The vane turns a tool's head under oil pressure, inside a chamber 22.5 mm across and 10.5 mm high. Its shaft is a hexagon, 7.92 mm over the flats, corners turned to 9 mm. A fixed barrier stands in the chamber: radial flanks 22.5° either side of its middle, parallel and 7 mm apart beyond 9.1 mm radius. Its seal rides on your 12.5 mm hub; its inner face stands 0.15 mm off the hub, both corners rounded to 1.3 mm. The head sweeps 270°; you stop it at both ends, at up to 5 N m. One moulded rubber seal, 1.2 mm wide, wraps your outer end and both end faces, its bed 1 mm inside the chamber's walls; it joins a ring round each end of the hub, from 10.5 mm diameter outward. Above 4.5 MPa, oil must pass through you either way, using two sets of 1.5 mm ball, 1.9 mm spring (2.8 mm long when set) and M2.5 × 2 screw. 300 a year.

Barrier and sweep leave 45° for the vane, so its flanks are radial at ±22.5° and meet the barrier's squarely. Further out it becomes parallel, 7 mm thick. That leaves a wedge of space at the stop, where oil can get in to start the return.

The 7 mm also houses the valves. Screw, spring and ball need 5.7 mm under a 0.5 mm spot face. The two lie one above the other, one facing each way, 8.6 mm from the axis and clear of the seal's groove.

At 5 N m each corner of the hexagon presses with about 400 N if all six share, so I make vane and hub in one piece of 42CrMo4. It is milled, with the 8 mm hexagon broached. Fillets of 1.3 mm join vane and hub. It stands 0.1 mm clear of the chamber at each end and 0.15 mm at the rim, so only rubber touches. The seal's groove runs into a rebate round each end of the hub.

The model, in CadQuery:

```python
"""Vane. It floats on the rotor's hexagon; the groove runs into a rebate round each end of the hub."""

from math import cos, radians, sqrt, tan
import cadquery as cq

SWEEP = 270
TAP_DRILL = {1.6: 1.25, 2: 1.6, 2.5: 2.05, 3: 2.5, 4: 3.3}
DRILL_POINT = 140
VANE_RING_H = 10.5
DRIVE_AF = 8
HUB_D, CHAMBER_D, CHAMBER_H = 12.5, 22.5, VANE_RING_H
VANE_T = 7
VANE_GAP = 0.15
VANE_PLAY = 0.1
VANE_FILLET = 1.3
VANE_H = CHAMBER_H - 2 * VANE_PLAY
FLANK_ANGLE = (360 - SWEEP) / 4
SEAL_W = 1.2
SEAL_DEPTH = 1
REBATE_W = 1.25
VALVE_X, VALVE_Z, VALVE_FACE, VALVE_TAP_DEPTH, VALVE_SCREW_L = 8.6, 2, 3, 2.8, 2
VALVE_BALL_D, VALVE_SEAT_D = 1.5, 1
SPRING_D = 1.9
SPRING_WIRE = 0.3
SPRING_L = 2.8


def drilled(d, depth):
    """A blind hole down from the origin, with the drill's point."""
    point = d / 2 / tan(radians(DRILL_POINT / 2))
    return (
        cq.Workplane("XZ")
        .polyline([(0, 0), (0, -depth - point), (d / 2, -depth), (d / 2, 0)])
        .close()
        .revolve(360, (0, 0), (0, 1))
    )


HUB_R = HUB_D / 2
CHAMBER_R = CHAMBER_D / 2

SEAL_OUT = CHAMBER_R - SEAL_DEPTH
SEAL_END = CHAMBER_H / 2 - SEAL_DEPTH
REBATE_R = HUB_R - SEAL_DEPTH
VALVES = [
    cq.Location((VALVE_X, way * VALVE_FACE, way * VALVE_Z), (1, 0, 0), -way * 90)
    for way in (1, -1)
]
SPRING_BORE = SPRING_D - 2 * SPRING_WIRE
BALL_DEPTH = VALVE_SCREW_L + SPRING_L + sqrt(VALVE_BALL_D ** 2 - SPRING_BORE ** 2) / 2
SEAT_DEPTH = BALL_DEPTH + sqrt(VALVE_BALL_D ** 2 - VALVE_SEAT_D ** 2) / 2
VALVE_DEPTH = SEAT_DEPTH - (TAP_DRILL[2.5] - VALVE_SEAT_D) / 2 / tan(radians(DRILL_POINT / 2))
VALVE_SPOT_D = 3


def sector(r):
    """Vane and barrier share the angle that the sweep leaves, and their flanks are its stops."""
    shoulder = VANE_T / 2 / tan(radians(FLANK_ANGLE))
    tip = sqrt(r ** 2 - (VANE_T / 2) ** 2)
    return (
        cq.Workplane("XY")
        .lineTo(shoulder, -VANE_T / 2)
        .lineTo(tip, -VANE_T / 2)
        .threePointArc((r, 0), (tip, VANE_T / 2))
        .lineTo(shoulder, VANE_T / 2)
        .close()
    )


def seal_core(inner):
    """What a seal is laid round."""
    return (
        cq.Workplane("XY")
        .box(SEAL_OUT - inner, VANE_T, 2 * SEAL_END)
        .translate(((inner + SEAL_OUT) / 2, 0, 0))
    )


def seal_groove(start, inner):
    return (
        cq.Workplane("XY", origin=(start, 0, 0))
        .box(CHAMBER_R, SEAL_W, CHAMBER_H, centered=(False, True, True))
        .cut(seal_core(inner))
    )


root_corners = cq.selectors.BoxSelector((REBATE_R, -VANE_T / 2, -1), (HUB_R, VANE_T / 2, 1))
drive_hexagon = (
    cq.Workplane("XY")
    .polygon(6, DRIVE_AF / cos(radians(30)))
    .extrude(VANE_H, both=True)
)
rebate = (
    cq.Workplane("XY")
    .workplane(offset=SEAL_END)
    .circle(REBATE_R + REBATE_W)
    .circle(REBATE_R)
    .extrude(SEAL_DEPTH)
)
valve = (
    drilled(TAP_DRILL[2.5], VALVE_DEPTH)
    .union(cq.Workplane("XY").circle(VALVE_SPOT_D / 2).extrude(1))
    .union(cq.Workplane("XY").circle(2.5 / 2).extrude(-VALVE_TAP_DEPTH))
    .union(cq.Workplane("XY").circle(VALVE_SEAT_D / 2).extrude(-2 * VANE_T))
)

vane = (
    sector(CHAMBER_R - VANE_GAP)
    .extrude(VANE_H / 2, both=True)
    .union(cq.Workplane("XY").circle(HUB_R).extrude(VANE_H / 2, both=True))
    .edges(root_corners)
    .fillet(VANE_FILLET)
    .cut(drive_hexagon)
    .cut(rebate)
    .cut(rebate.mirror("XY"))
    .cut(seal_groove(HUB_R, 0))
)
for place in VALVES:
    vane = vane.cut(cq.Workplane(obj=valve.val().moved(place)))

result = vane
```
